- One of two equal side beams that form the back of a toy fish.
- Datum: the front axle; distances run back and up, in mm. Cross axles, 4.76 mm over the tips, pass through at (0, 0), (8, 0), (77.9, -8), (85.9, -8), (101.9, -8) and (109.9, -8).
- The axles are 15.8 mm long, and pieces 7.8 mm wide fill the middle. The beams should not stand proud of the axle ends.
- A tail swings above the rear part, 4.1 mm over the axle line.
- The figure stands on points 31 mm in front of the first axle and 6.5 mm behind the last. A 25 N thumb may press anywhere between.
- Children will want to add parts with standard 4.9 mm pin holes, 8 mm apart.
- 200,000 a year; it goes on and off by hand.

Each side has 4 mm of room, so the beam is 3.8 mm thick. It is 7.4 mm high, which passes under the tail.

The worst thumb is at mid-span: 12.5 N × 73.8 mm = 922 N mm, half of it in each beam. At a pin hole with its recesses the section modulus is 20 mm³, so the stress is 461 / 20 = 23 MPa. ABS yields at about 40.

The rear axles lie 8 mm lower. Two hole pitches at 30 degrees drop exactly that much and keep every hole 8 mm from the next, fifteen in all.

Only three holes grip: the two ends and the one at 77.9 mm. They are cross-shaped, with two ribs and a slot that lets them spring. Gripping all six axles would make the beam hard to pull off. The other twelve are plain pin holes, which carry axles or take added parts.

A simple two-plate mould, parted at mid thickness, makes it.

CAD program (FreeCAD, mm):

```python
"""Spine beam. A thin beam, bent twice: a cross hole at each end and one for the tail's connector, and pin holes between."""

import math

import FreeCAD as App
import Part
from FreeCAD import Vector

MODULE = 8
BEAM_W, THIN_T = 7.4, 3.8
HOLE_D, RECESS_D, RECESS_H = 4.9, 6.2, 0.8           # pin hole
AXLE_D = 4.76
ARM = 1.8
ROOT_R = 0.4
WALL = 1.3
DRAFT = 0.6
EASE = 0.12
GRIP = 0.08
LAND = 2.4
RIB_W = 1
HINGE, SPINE_HINGE = 2.75, 4                         # a slot's reach; it ends at a thin wall, in a curved head
HEAD_W, HEAD_ARC = 0.9, 30                           # that head: its width, and degrees to each side
BEND = 30
SLOPE = Vector(MODULE * math.cos(math.radians(BEND)), -MODULE * math.sin(math.radians(BEND)), 0)
SPINE_RUN = 11
SPINE_HOLES = [Vector(0, 0, 0), Vector(MODULE, 0, 0), Vector(MODULE, 0, 0) + SLOPE,
               *(Vector(k * MODULE, 0, 0) + SLOPE * 2 for k in range(1, SPINE_RUN + 2))]


def cross_outline(slot, z, grow=0):
    """The outline of the cross axle's hole with its slot, which reaches so far to -x and +x.
    A curved head leaves a long, even hinge with no corner in it. grow: how far the outline is offset outwards."""
    half = (ARM + EASE) / 2 + grow
    axle = (AXLE_D + EASE) / 2 + grow
    top = math.sqrt(axle ** 2 - half ** 2)
    root_r = ROOT_R - EASE / 2 - grow
    root = half + root_r
    near = root - root_r * math.sqrt(0.5)

    radius = HINGE - HEAD_W / 2
    tip_r = HEAD_W / 2 + grow
    outer = radius + tip_r
    c, s = math.cos(math.radians(HEAD_ARC)), math.sin(math.radians(HEAD_ARC))
    curves = []
    # the +x side from top to bottom, then the -x side, turned half round
    for side, reach in ((1, slot[1]), (-1, slot[0])):
        def at(x, y):
            return Vector(side * x, side * y, z)

        mid = reach - HINGE
        neck = mid + radius * c - math.sqrt(tip_r ** 2 - (radius * s - half) ** 2)
        tip_x, tip_y = mid + radius * c - tip_r * s, radius * s + tip_r * c
        end_x, end_y = mid + outer * c, outer * s
        curves += [
            Part.LineSegment(at(half, top), at(half, root)),
            Part.Arc(at(half, root), at(near, near), at(root, half)),
            Part.LineSegment(at(root, half), at(neck, half)),
            Part.Arc(at(neck, half), at(tip_x, tip_y), at(end_x, end_y)),
            Part.Arc(at(end_x, end_y), at(mid + outer, 0), at(end_x, -end_y)),
            Part.Arc(at(end_x, -end_y), at(tip_x, -tip_y), at(neck, -half)),
            Part.LineSegment(at(neck, -half), at(root, -half)),
            Part.Arc(at(root, -half), at(near, -near), at(half, -root)),
            Part.LineSegment(at(half, -root), at(half, -top)),
            Part.Arc(at(half, -top), at(0, -axle), at(-half, -top)),
        ]
    return Part.Wire([curve.toShape() for curve in curves])


def cross_hole(slot):
    """Cutter for a cross hole right through, about its middle.
    The ribs stand at +-y on a straight land, and the mouths are drafted. slot: its reach to -x and +x."""
    land = LAND / 2
    cutter = Part.Face(cross_outline(slot, -land)).extrude(Vector(0, 0, LAND))

    rise = MODULE - land
    grow = rise * math.tan(math.radians(DRAFT))
    mouths = [
        Part.makeLoft([cross_outline(slot, side * land), cross_outline(slot, side * MODULE, grow)], True, True)
        for side in (-1, 1)
    ]

    rib_l = AXLE_D + WALL
    ribs = Part.makeBox(RIB_W, rib_l, LAND, Vector(-RIB_W / 2, -rib_l / 2, -land))
    ribs = ribs.cut(Part.makeCylinder((AXLE_D - GRIP) / 2, LAND, Vector(0, 0, -land)))
    return cutter.cut(ribs).multiFuse(mouths)


def pin_hole(thick):
    """Cutter for the system's pin hole, with a recess at each mouth."""
    floor = thick / 2 - RECESS_H
    floor_r = RECESS_D / 2 - RECESS_H * math.tan(math.radians(3))
    bore = Part.makeCylinder(HOLE_D / 2, 2 * floor, Vector(0, 0, -floor))
    recesses = [
        Part.makeCone(floor_r, RECESS_D / 2, RECESS_H, Vector(0, 0, side * floor), Vector(0, 0, side))
        for side in (-1, 1)
    ]
    return bore.multiFuse(recesses)


def beam_outline(knees, half, z):
    """The beam's outline at height z, half its width to each side of the line through the knees."""
    a, b, c, d = [knee + Vector(0, 0, z) for knee in knees]
    bend = math.radians(BEND)
    along, up = Vector(half, 0, 0), Vector(0, half, 0)
    tilted = Vector(half * math.sin(bend), half * math.cos(bend), 0)
    middle = Vector(half * math.sin(bend / 2), half * math.cos(bend / 2), 0)
    corner = middle * (1 / math.cos(bend / 2))
    curves = [
        Part.LineSegment(a + up, b + up),
        Part.Arc(b + up, b + middle, b + tilted),
        Part.LineSegment(b + tilted, c + corner),
        Part.LineSegment(c + corner, d + up),
        Part.Arc(d + up, d + along, d - up),
        Part.LineSegment(d - up, c - up),
        Part.Arc(c - up, c - middle, c - tilted),
        Part.LineSegment(c - tilted, b - corner),
        Part.LineSegment(b - corner, a - up),
        Part.Arc(a - up, a - along, a + up),
    ]
    return Part.Wire([curve.toShape() for curve in curves])


knees = [SPINE_HOLES[k] for k in (0, 1, 3, -1)]
narrow = BEAM_W / 2 - THIN_T / 2 * math.tan(math.radians(DRAFT))
beam = Part.makeLoft([
    beam_outline(knees, narrow, -THIN_T / 2),
    beam_outline(knees, BEAM_W / 2, 0),
    beam_outline(knees, narrow, THIN_T / 2),
], True, True)

beam = beam.cut(cross_hole(slot=(HINGE, SPINE_HINGE)).translated(knees[0]))
beam = beam.cut(cross_hole(slot=(SPINE_HINGE, HINGE)).translated(knees[-1]))
beam = beam.cut(cross_hole(slot=(SPINE_HINGE, SPINE_HINGE)).translated(SPINE_HOLES[-5]))
pin = pin_hole(THIN_T)
for place in SPINE_HOLES[1:-5] + SPINE_HOLES[-4:-1]:
    beam = beam.cut(pin.translated(place))

result = beam
Part.show(result)
```
